The boom of a 1:14 robot excavator is split along its mid-plane; this is the right half. Datum: foot pin and mid-plane, x toward the stick's pin, y up, in mm.

- Foot (0, 0): bush 7 across, 6 long; the deck's cheek is 15.6 from the mid-plane.
- Stick (302, 0): 5 mm pin; the stick needs a slot 10.6 deep from the mid-plane, 30 round the pin.
- Lift cylinder: 4 mm pin at (156, 58), 157 N.
- Stick cylinder: 4 mm pin at (154, 88), eye 6 wide, 157 N.
- Left half: M2.5 screws arrive at (45, 31), (110, 65), (212, 46), (80, 19), (190, 28), (246, 12); 3 mm dowels at (52, 10), (218, 20).
- Lamp: 6 mm stud at (182, 46). Leads run inside.
- Four hose clamps on the back, M2.
- Lowered 13°, it must clear a rim at 112 ahead and 24 below the foot.
- The whole boom bends with 12 N m at the lift pin.
- Ten a year, in sand.

Lowered 13°, a straight boom's centre line would be 26 mm down at the rim, which stands only 24 mm below the foot. So the boom is bent, and its hollow belly passes about 20 mm above the rim.

At the knee it is 52 mm deep. Both halves together have a section modulus of about 5,500 mm³, so 12 N m makes some 2 MPa. Strength does not set the 3 mm walls; they give the clamps' screws something to hold.

The half is milled from aluminium as an open pocket, which leaves room for leads. Solid bosses stand where pins, screws and dowels pass. At the stick a round cut leaves a 4.4 mm cheek at the pin.

A lug on the back, from 3.1 to 6 mm off the mid-plane, makes a 6.2 mm fork with its partner for the cylinder's eye. The M2.5 threads are in this half, so the screws that join the halves all go in from the left.

CAD program (CadQuery, mm):

```python
"""Right boom half."""

import math
import cadquery as cq

LEAD = 0.3
END_PLAY = 0.1
PITCH = {2.5: 0.45}  # ISO 261 coarse
DOWEL_D = 3
DOWEL_DEPTH = 4.5
CORNER = 3.5  # inside corners of milled pieces
BOOM_L = 302
PIVOT_D = 5
EYE_PIN = 4
BUSH_D = 7
SHIM = 0.5
BOOM_HALF, STICK_HALF, LINK_WALL, EDGE_FLANGE, PANEL = 15, 10, 3, 2, 0.8
FORK_IN = STICK_HALF + SHIM + END_PLAY
BOOM_OUTLINE = [(0, 0, 12), (149, -143, -170), (BOOM_L, 0, 10), (140, 14, 65)]
BOOM_FORK, LAMP, BOOM_SEAM, SEAM_W = 32, (182, 46), [(57, 60), (72, 2)], 1.5
BOOM_SCREWS = [(45, 31), (110, 65), (212, 46), (80, 19), (190, 28), (246, 12)]
BOOM_DOWELS = [(52, 10), (218, 20)]
LIFT_PIN = (156, 58)
CROWD_BASE = (154, 88)
LUG_OUT = 6
BACK_CLAMPS = (36, 100)
NOSE_CLAMPS = (-128, -82)
CLAMP_SCREW = 3
LAMP_HOLE = 6.2
EYE_R = 5
EYE_W = 6


def polar(radius, angle, centre=(0, 0)):
    return centre[0] + radius * math.cos(math.radians(angle)), centre[1] + radius * math.sin(math.radians(angle))


def heading(a, b):
    return math.degrees(math.atan2(b[1] - a[1], b[0] - a[0]))


def on(points, z):
    return [(x, y, z) for x, y in points]


def tangent(a, b):
    """Outward direction of the line that runs anticlockwise from circle a to circle b."""
    return heading(a, b) - math.degrees(math.acos((a[2] - b[2]) / math.dist(a[:2], b[:2])))


def wrap(circles, grow=0):
    """Arcs and tangents anticlockwise round circles (x, y, r); a negative r is a hollow."""
    circles = [(x, y, r + grow) for x, y, r in circles]
    pairs = list(zip(circles, circles[1:] + circles[:1]))
    outline = cq.Workplane("XY")
    for k, (a, b) in enumerate(pairs):
        come, go = tangent(*pairs[k - 1]), tangent(a, b)
        turn = (go - come) % 360 - (360 if a[2] < 0 else 0)
        start = polar(a[2], come, a)
        outline = outline.lineTo(*start) if k else outline.moveTo(*start)
        outline = outline.threePointArc(polar(a[2], come + turn / 2, a), polar(a[2], go, a))
    return cq.Face.makeFromWires(outline.close().val())


def disc(x, y, radius):
    return cq.Face.makeFromWires(cq.Workplane(cq.Plane((x, y, 0), (0, 1, 0))).circle(radius).val())


def sharp(face):
    """The vertices of a face at which its outline kinks."""
    ends = []
    for edge in face.Edges():
        ends += [(edge.startPoint(), edge.tangentAt(0)), (edge.endPoint(), edge.tangentAt(1))]
    corners = []
    for vertex in face.Vertices():
        ways = [way for at, way in ends if (at - vertex.Center()).Length < 1e-4]
        if abs(ways[0].dot(ways[1])) < 0.999:
            corners.append(vertex)
    return corners


def rounded(region):
    """A workplane with the faces of a flat region, their corners rounded."""
    faces = []
    for face in region.Faces():
        corners = sharp(face)
        faces.append(face.fillet2D(CORNER, corners) if corners else face)
    return cq.Workplane("XY").newObject(faces)


def clamps(a, b, at, places):
    """Places and outward directions along the straight flank from circle a to circle b, from where it touches circle at."""
    out = tangent(a, b)
    foot = polar(at[2], out, at)
    return [(polar(s, out - 90, foot), polar(1, out)) for s in places]


CLAMPS = clamps(BOOM_OUTLINE[3], BOOM_OUTLINE[0], BOOM_OUTLINE[0], BACK_CLAMPS) + clamps(
    BOOM_OUTLINE[2], BOOM_OUTLINE[3], BOOM_OUTLINE[2], NOSE_CLAMPS
)


def link_half(circles, half, lug, solid, proud, seams=()):
    """The right half of a hollow link: edge flanges round a sunk side, bosses inside, a cylinder's lug on its back."""
    gap = EYE_W / 2 + END_PLAY
    part = cq.Workplane("XY").newObject([wrap(circles)]).extrude(half)
    back = wrap(circles).fuse(wrap(lug)).clean()
    part = part.union(rounded(back).extrude(LUG_OUT - gap).translate((0, 0, gap)))
    for inset, z, depth, bosses, ribs in (
        (LINK_WALL, 0, half - LINK_WALL, solid, ()),
        (EDGE_FLANGE, half - PANEL, PANEL, proud, seams),
    ):
        pocket = wrap(circles, -inset)
        for boss in bosses:
            pocket = pocket.cut(disc(*boss)).clean()
        for ends in ribs:
            pocket = pocket.cut(wrap(on(ends, SEAM_W / 2))).clean()
        part = part.cut(rounded(pocket).extrude(depth).translate((0, 0, z)))
    return part


def boom_half():
    x, y = CROWD_BASE
    lug = [(x, y, EYE_R), (x - 34, y - 16, 2), (x - 8, y - 19, EYE_R)]
    solid = [(0, 0, 14), (*LIFT_PIN, 6), (BOOM_L, 0, BOOM_FORK + LINK_WALL), *on(BOOM_SCREWS + BOOM_DOWELS, 4)]
    proud = [(0, 0, 13), (*LIFT_PIN, 7), (BOOM_L, 0, 11)]
    side = cq.Workplane("XY", origin=(0, 0, BOOM_HALF))
    part = (
        link_half(BOOM_OUTLINE, BOOM_HALF, lug, solid, proud, [BOOM_SEAM])
        .copyWorkplane(cq.Workplane("XY"))
        .pushPoints([(BOOM_L, 0)])
        .circle(BOOM_FORK)
        .cutBlind(FORK_IN)
        .copyWorkplane(side)
        .pushPoints([(0, 0)])
        .cskHole(BUSH_D, BUSH_D + 2 * LEAD, 90, BOOM_HALF)
        .copyWorkplane(side)
        .pushPoints([(BOOM_L, 0)])
        .cskHole(PIVOT_D, PIVOT_D + 2 * LEAD, 90, BOOM_HALF)
        .copyWorkplane(side)
        .pushPoints([LIFT_PIN])
        .cskHole(EYE_PIN, EYE_PIN + 2 * LEAD, 90, BOOM_HALF)
        .copyWorkplane(cq.Workplane("XY", origin=(0, 0, LUG_OUT)))
        .pushPoints([CROWD_BASE])
        .cskHole(EYE_PIN, EYE_PIN + 2 * LEAD, 90, BOOM_HALF)
        .copyWorkplane(side)
        .pushPoints([LAMP])
        .hole(LAMP_HOLE, BOOM_HALF)
    )
    for place, out in CLAMPS:
        flank = cq.Workplane(cq.Plane((*place, CLAMP_SCREW), (0, 0, 1), (*out, 0)))
        part = part.copyWorkplane(flank).pushPoints([(0, 0)]).hole(2, LINK_WALL + 1)
    return part


half = boom_half()
screws = BOOM_SCREWS
dowels = BOOM_DOWELS

# Blind threads, with the tap drill two pitches deeper; dowel holes with a lead-in chamfer
result = (
    half.copyWorkplane(cq.Workplane("XY"))
    .pushPoints(screws)
    .circle(2.5 / 2)
    .cutBlind(6.4)
    .copyWorkplane(cq.Workplane("XY"))
    .pushPoints(screws)
    .circle((2.5 - PITCH[2.5]) / 2)
    .cutBlind(6.4 + 2 * PITCH[2.5])
    .copyWorkplane(cq.Workplane(cq.Plane((0, 0, 0), (1, 0, 0), (0, 0, -1))))
    .pushPoints([(x, -y) for x, y in dowels])
    .cskHole(DOWEL_D, DOWEL_D + 2 * LEAD, 90, DOWEL_DEPTH)
)
```
